For reception work a robot's open back is closed by one large cover. Staff pull it off by hand when trays go on, perhaps twice a day, and no fastener may show. The outside follows a given styling surface, about 0.75 m tall, and ends inside the dark trim of the inner shell behind it and, over its lowest 0.1 m, of the bin well, a separate moulding under that shell.

The inner shell has four catch grommets that take ball studs with 9 mm heads. With x forward from the drive axle and z from the floor, they are at y ±125, z 462 and y ±105, z 820. Their seats face rearward at about x 29 and x 68 respectively.

The cover bears only its own weight, knocks and the pull of the catches. It is wiped daily. 4,000 a year.

One ABS moulding, 3 mm thick and drawn off to the rear, gives the curved skin in a single piece and is light enough to pull off by hand.

Four bosses grow from its hidden side to meet the catches. Their faces stop 34 mm short of the grommets' seats, and long-stemmed ball studs bridge the rest. The studs screw into 3.5 mm cored holes, so nothing passes through the skin.

The rim is trimmed to follow the dark edge of the inner shell and the bin well. A long shallow hollow runs down the back, as the styling surface has it.

The mould is filled from the hidden side too. The sprue stands in a low ring there and is drilled out blind. The ring gives the drill its depth, so the wall stays whole and the drill leaves no mark outside.

The bosses' feet are thinned, so that they don't sink the face outside. Their draft makes their walls 2.6 to 2.9 mm thick where they meet the 3 mm skin, and about 1.8 mm is the most that keeps a visible face free of sinks. Cored holes that ended 4.5 mm short of the outside would also leave the feet solid, with room for a ball of 4.5 mm or more. So each boss has a groove round its foot, 2 mm wide and 1 mm deep in the skin's hidden side, and its cored hole runs on to 2 mm from the outside, its end sloped as the skin is. With a 2.9 mm wall square to the skin, the largest ball that fits in a foot is then 2 + 1.45² / 2 = 3.1 mm across; the skin's slope of about 30° at the lower pair makes it about 3.3 mm. That is no more than 1.8 mm walls give on the full skin: 3 + 0.9² / 3 = 3.3 mm.

The model, in CadQuery:

```python
"""Rear cover."""

import math
import cadquery as cq

WALL = 3
BODY = [(180, 0, 212, 214, -210, 2, 2, 2), (250, 0, 212, 217, -209, 2, 2, 2), (320, 0, 209, 215, -207, 2.05, 2, 2),
        (400, 16, 201, 208, -198, 2.35, 2, 2), (500, 41, 191, 200, -184, 2.8, 2.05, 2.1), (620, 60, 181, 195, -166, 3.1, 2.15, 2.3),
        (740, 73, 172, 195, -152, 3.2, 2.25, 2.5), (840, 77, 164, 199, -141, 3.4, 2.35, 2.7), (910, 73, 157, 205, -131, 3.8, 2.6, 2.8),
        (980, 62, 150, 213, -124, 4.3, 3.4, 3), (1060, 48, 143, 220, -117, 4.5, 3.6, 3.2), (1130, 38, 137, 226, -111, 4.5, 3.6, 3.3)]
COVER = [(280, 10, 214, -262, 2, 2), (330, 14, 207, -191, 2.05, 2.05), (380, 26, 200, -121, 2.4, 2.2), (430, 40, 195, -72, 2.9, 2.4),
         (490, 52, 189, -37, 3.6, 2.5), (580, 65, 181, -15, 4.5, 2.6), (700, 80, 172, -3, 5.2, 2.6), (800, 86, 164, 5, 5.5, 2.6),
         (860, 86, 160, 5, 5.4, 2.6), (910, 84, 154, -5, 5, 2.6), (950, 78, 150, -28, 4.6, 2.7), (985, 68, 146, -69, 4.4, 2.9),
         (1015, 58, 143, -102, 4.4, 3.1), (1035, 53, 141, -114, 4.4, 3.2), (1070, 46, 139, -115, 4.4, 3.2)]
SCOOP_FLOOR = [(480, -52), (580, -16), (660, 0), (740, 11), (825, 20), (935, 28)]  # the long hollow in the cover's back: z, x
SCOOP_HALF, SCOOP_TOP = 88, 938
SEAM = [(-225, 294, 11, 1.1, 20), (-145, 300, 11, 1.1, 20), (-65, 317, 11, 1.15, 20), (-22, 330, 10, 1.2, 20), (2, 342, 9, 1.2, 20),
        (19, 361, 8, 1.1, 20), (31, 390, 8, 1.1, 22), (45, 447, 8, 1.1, 25), (66, 580, 8, 1.1, 28), (78, 670, 8, 1.1, 29),
        (86, 765, 8, 1.1, 28), (88, 850, 8, 1.1, 26), (85, 905, 8, 1.1, 25), (77, 950, 9, 1.2, 27), (62, 986, 12, 1.5, 31),
        (40, 1009, 16, 1.9, 36), (0, 1027, 17, 1.9, 38), (-55, 1040, 17, 1.6, 37), (-95, 1051, 16, 1.3, 35), (-135, 1068, 15, 1.1, 32)]
STUDS = [(125, 462), (-125, 462), (105, 820), (-105, 820)]  # the rear cover's catches: y, z
SPRUE_Z = 690
SPRUE_HOLE = 10
STUD_STEM = 30
BOSS_D, PILOT = 7.5, 3.5  # for thread-forming screws 4.2
GROOVE_W, FOOT_SKIN = 2, 2  # the groove round a boss's foot, and the skin left under it and under the hole: a thicker foot would sink the outside


def interval(xs, x):
    """The index of the last of the rising values xs that is not above x."""
    return sum(v <= x for v in xs) - 1


def curve(rows):
    """A fair curve through the rows of a table: gives the other columns at any value of the first."""
    xs, last = [r[0] for r in rows], len(rows) - 1
    steps = [b - a for a, b in zip(xs, xs[1:])]
    columns = []
    for ys in list(zip(*rows))[1:]:
        lower, right, bend = ([0.0] * (last + 1) for _ in range(3))
        for k in range(1, last):
            pivot = 2 * (steps[k - 1] + steps[k]) - steps[k - 1] * lower[k - 1]
            turn = (ys[k + 1] - ys[k]) / steps[k] - (ys[k] - ys[k - 1]) / steps[k - 1]
            lower[k], right[k] = steps[k] / pivot, (6 * turn - steps[k - 1] * right[k - 1]) / pivot
        for k in range(last - 1, 0, -1):
            bend[k] = right[k] - lower[k] * bend[k + 1]
        columns.append((ys, bend))
    known = {}

    def at(x):
        if x not in known:
            k = min(max(interval(xs, x), 0), last - 1)
            t = (x - xs[k]) / steps[k]
            a, b = (((1 - t) ** 3 - 1 + t) * steps[k] ** 2 / 6, (t ** 3 - t) * steps[k] ** 2 / 6)
            known[x] = [(1 - t) * ys[k] + t * ys[k + 1] + a * m[k] + b * m[k + 1] for ys, m in columns]
        return known[x]
    return at


def by_length(rows):
    """A curve through rows that begin with x and z, by the length along it, and that length."""
    run = [0]
    for a, b in zip(rows, rows[1:]):
        run.append(run[-1] + math.dist(a[:2], b[:2]))
    return curve([(s, *r) for s, r in zip(run, rows)]), run[-1]


def spaced(*stations):
    """Values from the first station to the last; each station is (value, step there)."""
    out = [stations[0][0]]
    while out[-1] < stations[-1][0]:
        k = interval([s[0] for s in stations], out[-1])
        (a, p), (b, q) = stations[k], stations[k + 1]
        out.append(out[-1] + p + (q - p) * (out[-1] - a) / (b - a))
    return out


def ease(value, start, end):
    t = min(max((value - start) / (end - start), 0), 1)
    return t * t * (3 - 2 * t)


def blend(a, b, reach):
    """The greater of a and b, with the corner between them rounded."""
    return max(a, b) + (max(reach - abs(a - b), 0) / reach) ** 3 * reach / 6


body_at, cover_at, scoop_at = curve(BODY), curve(COVER), curve(SCOOP_FLOOR)
seam_at, SEAM_LENGTH = by_length(SEAM)


def girth(x, y, z):
    """1 on the body's level section at z, less inside it."""
    mid, half, front, rear, across, fore, aft = body_at(z)
    return abs(y / half) ** across + (((x - mid) / (front - mid)) ** fore if x > mid else ((mid - x) / (mid - rear)) ** aft)


def beyond_body(x, y, z):
    """About how far a point lies outside the body's side."""
    power = 1 / body_at(z)[4]
    here = girth(x, y, z) ** power
    return (here - 1) / max(math.hypot(girth(x + 1, y, z) ** power - here, girth(x, abs(y) + 1, z) ** power - here), 0.003)


def beyond_cover(x, y, z):
    """The rear cover: its sections, less the long hollow, and its foot cut back to a lip that follows the trim."""
    mid, half, rear, across, aft = cover_at(z)
    back = mid - (mid - rear) * max(1 - abs(y / half) ** across, 0) ** (1 / aft)
    floor = scoop_at(min(max(z, 480), 935))[0] - 1.1 * blend(abs(y) - SCOOP_HALF, 0, 14) - 2.2 * blend(z - SCOOP_TOP, 0, 12)
    sunk_x = x - (blend(back, floor, 22) - back) * ease(z, 480, 560)
    skin = (abs(y / half) ** across + (max(mid - sunk_x, 0) / (mid - rear)) ** aft - 1) * half / across
    rise = z - 307 - 44 * (max(x + 210, 0) / 210) ** 2.4
    lip = beyond_body(x, y, z) + 2.5 + (3.5 + 0.3 * rise) * ease(x, 10, -220) * ease(z, 600, 450) - 12 * ease(z, 350, 480)
    return blend(skin, lip, 5)


def meet(beyond, inside, outside):
    """Where the line between two points passes through a skin."""
    for _ in range(20):
        middle = [(p + q) / 2 for p, q in zip(inside, outside)]
        inside, outside = (middle, outside) if beyond(*middle) < 0 else (inside, middle)
    return cq.Vector(*middle)


def cover_point(z, share):
    """The point of the rear cover at that share of its half width."""
    mid, half, rear, across, aft = cover_at(z)
    plain = cq.Vector(mid - (mid - rear) * max(1 - abs(share) ** across, 0) ** (1 / aft), half * share, z)
    inside = cq.Vector(mid + 12, -math.copysign(1, share) * blend(-abs(plain.y), -0.8 * half, 30), z)
    outside = plain + (plain - inside).normalized() * 5
    return meet(beyond_cover, inside.toTuple(), outside.toTuple())


def span(reach, count):
    return [reach * (2 * k / (count - 1) - 1) for k in range(count)]


def seam_point(s, back=0.0):
    """The point of the seam at s, moved square to it toward the robot's open back."""
    (x, z, *_), (x2, z2, *_) = seam_at(s), seam_at(s + 0.1)
    length = math.hypot(x2 - x, z2 - z)
    return x - back * (z2 - z) / length, z + back * (x2 - x) / length


# The sections of the skin, as rows of points, and the point that each row lies round
HEIGHTS = spaced((296, 4), (365, 5), (430, 16), (520, 24), (830, 24), (925, 4), (965, 4), (1000, 7), (1058, 7))
ROWS = [[cover_point(z, math.sin(math.radians(a))) for a in span(-90, 65)] for z in HEIGHTS]
HUBS = [cq.Vector(cover_at(z)[0] + 45, 0, z) for z in HEIGHTS]


def surface(rows):
    return cq.Face.makeSplineApprox(rows, tol=0.03, minDeg=3, maxDeg=3)


def sunk(depth):
    """The skin's surface, so far under its outside."""
    out = []
    for i, row in enumerate(ROWS):
        out.append([])
        for j, point in enumerate(row):
            along = ROWS[min(i + 1, len(ROWS) - 1)][j] - ROWS[max(i - 1, 0)][j]
            across = row[min(j + 1, len(row) - 1)] - row[max(j - 1, 0)]
            out[-1].append(point - across.cross(along).normalized() * depth)
    return surface(out)


def between(outer, inner):
    sides = [cq.Face.makeRuledSurface(a, b) for a, b in zip(outer.Edges(), inner.Edges())]
    return cq.Solid.makeSolid(cq.Shell.makeShell([outer, inner, *sides])).fix()


def filled(depth=WALL / 2):
    """The room under the skin, from that depth inward: bosses and ribs are cut off to it."""
    return between(sunk(depth), surface([[hub + (p - hub) * 0.05 for p in row[::2]] for row, hub in zip(ROWS, HUBS)]))


def behind_seam(reach=300):
    """The room behind the trimmed seam, right across the robot."""
    stations = [SEAM_LENGTH * k / 98 for k in range(99)]
    points = [seam_point(s, seam_at(s)[2]) for s in stations]
    view = cq.Workplane("XZ", origin=(0, reach, 0)).moveTo(*points[0])
    for k in range(0, len(points) - 1, 7):
        view = view.spline(points[k + 1:k + 8], includeCurrent=True)
    return (
        view.lineTo(-300, points[-1][1] + 20)
        .lineTo(-300, points[0][1] - 4)
        .close()
        .extrude(2 * reach)
    )


def peg(at, way, diameter, length, draft=1):
    """A round post that grows thicker along its way."""
    return cq.Solid.makeCone(diameter / 2, diameter / 2 + length * math.tan(math.radians(draft)), length, cq.Vector(at), cq.Vector(way))


def pilot(at, way, length):
    """The cored hole for a thread-forming screw, to be cut off short of the skin's outside."""
    return peg(at, way, PILOT, length, -0.55)


def screw_boss(at, way, length):
    """A boss from its end face to the skin so far away, still without its hole."""
    return peg(at, way, BOSS_D, length + 12)


def foot_groove(at, way, length):
    """The room to be cut into the skin for a boss's foot and the groove round it. It narrows toward the outside, for draft."""
    return peg(at, way, BOSS_D + 2 * GROOVE_W + 4 * length * math.tan(math.radians(1)), length + 12, -1)


def sprue_ring(floor):
    """A low ring on a wall's hidden side; the sprue stands in it and is drilled out blind, so that the wall stays shut."""
    point = cq.Solid.makeCone(SPRUE_HOLE / 2, 0, 0.3 * SPRUE_HOLE, floor, cq.Vector(-1, 0, 0))
    drill = cq.Solid.makeCylinder(SPRUE_HOLE / 2, 5, floor, cq.Vector(1, 0, 0))
    ring = peg(floor + cq.Vector(2, 0, 0), (-1, 0, 0), SPRUE_HOLE + 3, 6.3)
    return cq.Workplane(obj=ring).cut(drill).cut(point)


def liner_x(z):
    """The inner shell's back, on the centre line."""
    x, _, _, _, depth = min((seam_at(s) for s in range(300, 900)), key=lambda row: abs(row[1] - z))
    return round(x - depth)


def catch_x(z):
    """6 mm behind the rear face of the flat that carries a catch's grommet."""
    return liner_x(z) + 1


def cover_x(y, z):
    return meet(beyond_cover, (70, y, z), (-200, y, z)).x


def stud_x(z):
    """The face of the boss that a ball stud stands on."""
    return catch_x(z) + 2 - STUD_STEM


COVER_SPRUE = cq.Vector(round(cover_x(0, SPRUE_Z)) + 6, 0, SPRUE_Z)

cover = cq.Workplane(obj=between(sunk(0), sunk(WALL))).intersect(behind_seam())

places = [((stud_x(z), y, z), (-1, 0, 0), stud_x(z) - cover_x(y, z)) for y, z in STUDS]
boss_room, foot_room = filled(), filled(FOOT_SKIN)
for place in places:
    cover = cover.cut(foot_groove(*place).intersect(foot_room))
for place in places:
    cover = cover.union(screw_boss(*place).intersect(boss_room))
cover = cover.union(sprue_ring(COVER_SPRUE))
for place in places:
    cover = cover.cut(pilot(*place).intersect(foot_room))  # so their ends slope as the skin does

result = cover
```
